Front and underside panel for the electronics housing of an outdoor vehicle. The datum is the line where its upright front face and its underside would meet; the underside falls toward the rear at 20 degrees.

1. It fits between two side covers 762 mm apart, with foam seals in the gaps. A lid with a 3 mm edge meets it 156 mm above the datum, on a foam strip 3 mm wide, and must be easy to lift by hand.
2. The steel frame takes M6 screws at 176 and 200 mm each side of centre, 78 mm along the underside, and at 308 and 332 mm, 134 mm along.
3. A camera housing is screwed on, through frame and panel, with M5 screws at 82 mm each side, 68 mm along. Leads pass on the centre line at 34 mm along, and 30 mm left of it, seen from the front, at 214 mm along, each through a 22.5 mm opening.
4. Two brackets on the frame, with 5.5 mm holes for M5 screws, hold the top, 250 mm each side of centre, 132 mm above the datum and 29 mm behind the panel.
5. It is among the first things to hit a post. It must not drum or look like a plain flat sheet.
6. Sun, rain, 300 a year.

At 300 a year an injection mould for a panel this size doesn't pay. I form it from ASA, which stands sun and knocks, to a 3 mm wall over a one-sided tool. Pressure forming presses the sheet well into detail. It is then trimmed, drilled and painted.

One piece makes both front and underside, 758 mm wide, with a 22 mm radius between them. That leaves no seam along the front corner, where posts hit, and about 2 mm a side for the seals.

A flat face of that width would drum. Five staggered rows of pressed diamonds, 39 in all at 62 mm pitch, break it up and stiffen it. They are 8 mm deep in the middle and fade to about 3 mm outward. Their flanks slope gently, so the sheet doesn't thin much and comes off the tool.

Two ASA bosses 29 mm long, each with an M5 insert, are bonded to the back of the front face and reach the brackets.

The top edge is plain, so the foam strip has a seat all along it. A finger notch 3 mm deep would set the edge back by its whole thickness: the strip would have nothing to press on there and rain would get in, and fingers would find only a 3 mm ledge with foam under it. To make the lid easy to lift, I ask its designer for a pull handle on its front, 100 mm wide inside.

The underside carries the holes for screws, camera and leads. The eight M6 holes are 9 mm, which leaves 1.5 mm of play each way. In the sun, 40 degrees warmer than when it was fitted, ASA outgrows the steel frame by 332 x 40 x (95 - 12) / 1,000,000 = 1.1 mm at the outermost screws. The usual 6.6 mm holes leave only 0.3 mm, and the panel would bow or crack at them. The screws go in with washers 18 mm across, have a locking patch and are tightened only lightly, so that the panel can slide; the camera housing's screws keep the panel centred.

The brackets' round holes would pin the top. There the panel outgrows the frame by 250 x 40 x (95 - 12) / 1,000,000 = 0.8 mm, and 5.5 mm holes leave 0.25 mm of play each way. I ask the frame's designer to make them crosswise slots, 5.5 mm wide and 8 mm long, which leave 1.5 mm. Their screws are tightened as lightly and locked in the same way.

The part in build123d (millimetres):

```python
"""Nose front. The brief's datum lies at y = -728, z = 598; the front faces -y, and +x is right as seen from the front. The chin is the underside."""

import functools
from math import cos, hypot, radians, sin, tan
from build123d import *

def polar(length, angle, start=(0, 0)):
    return (start[0] + length * cos(radians(angle)), start[1] + length * sin(radians(angle)))


SIDES = (1, -1)
LEFT = (-1, 0, 0)
WALL = 3
CLEAR = {3: 3.4, 4: 4.5, 5: 5.5, 6: 6.6, 8: 9, 10: 11, 12: 14}
NECK_HOLE = 22.5
SHELF_HOLE = (-30, -516)
NOSE_Y = -728
NOSE_X = 379
CHIN_Z = 598
CHIN_END = -503
CHIN_ANGLE = 20
CHIN_R = 22
SEAM_Z = 754
CHIN = Plane((0, NOSE_Y, CHIN_Z), x_dir=LEFT, z_dir=(0, *polar(1, 270 - CHIN_ANGLE)))
DIAMOND_Z, DIAMOND_PITCH, DIAMOND_RISE, DIAMONDS, DIAMOND_DEPTH = 678, 62, 17.5, 9, 8
CHIN_SCREWS = [(s * (x + d), run) for s in SIDES for x, run in ((188, 78), (320, 134)) for d in (-12, 12)]
CHIN_SCREW_HOLE = 9  # for M6 under washers 18 across: the panel slides as it outgrows the steel frame
POD_LOW = 509
HOUSING_SCREWS = [(s * 82, 68) for s in SIDES]
CAMERA_HOLE_RUN = 34
CHIN_HOLE = (-SHELF_HOLE[0], 214)


def outline(plane, points, radius=0):
    with BuildSketch(plane, mode=Mode.PRIVATE) as sketch:
        with BuildLine():
            Polyline(*points, close=True)
        make_face()
        if radius:
            fillet(sketch.vertices(), radius)
    return sketch.sketch


def circles(plane, points, d):
    with BuildSketch(plane, mode=Mode.PRIVATE) as sketch:
        with Locations(*points):
            Circle(d / 2)
    return sketch.sketch


def holes(plane, points, d, reach=1000):
    extrude(circles(plane, points, d), reach, both=True, mode=Mode.SUBTRACT)


@functools.cache
def face_body(inset=0):
    """End panel and chin, with five staggered rows of diamonds that fade outward."""
    knee = (NOSE_Y + inset, CHIN_Z + inset * tan(radians(45 - CHIN_ANGLE / 2)))
    with BuildPart(mode=Mode.PRIVATE) as body:
        with BuildSketch(Plane.YZ) as section:
            end = polar(280, -CHIN_ANGLE, knee)
            add(outline(Plane.XY, [knee, end, (end[0], SEAM_Z + 60), (knee[0], SEAM_Z + 20)]))
            fillet(section.vertices().sort_by_distance((*knee, 0))[0], CHIN_R - inset)
        extrude(amount=NOSE_X + 60, both=True)
        face = Plane.XZ.offset(-NOSE_Y - inset)
        with BuildPart(mode=Mode.SUBTRACT):
            for row in range(-2, 3):
                count = DIAMONDS - abs(row)
                for k in range(count):
                    x, z = (k - (count - 1) / 2) * DIAMOND_PITCH, DIAMOND_Z + row * DIAMOND_RISE
                    depth = DIAMOND_DEPTH * (1 - 0.55 * hypot(x / 250, row / 2.5))
                    w, h, more = DIAMOND_PITCH / 2 - 3, DIAMOND_RISE - 1.5, inset * depth / 450
                    rim, tip = ([(x - f * w, z), (x, z - f * h), (x + f * w, z), (x, z + f * h)] for f in (1 + more, 0.12 + more))
                    loft([outline(face, rim).face(), outline(face.offset(-depth), tip).face()], ruled=True)
    return body.part


with BuildPart() as panel:
    add(face_body())
    extrude(outline(Plane.YZ, [(NOSE_Y - 5, POD_LOW), (CHIN_END, POD_LOW), (CHIN_END, SEAM_Z), (NOSE_Y - 5, SEAM_Z)]), NOSE_X, both=True, mode=Mode.INTERSECT)
    add(face_body(WALL), mode=Mode.SUBTRACT)
    holes(CHIN, CHIN_SCREWS, CHIN_SCREW_HOLE, 8)
    holes(CHIN, HOUSING_SCREWS, CLEAR[5], 8)
    holes(CHIN, [(0, CAMERA_HOLE_RUN), CHIN_HOLE], NECK_HOLE, 8)

result = panel.part
```
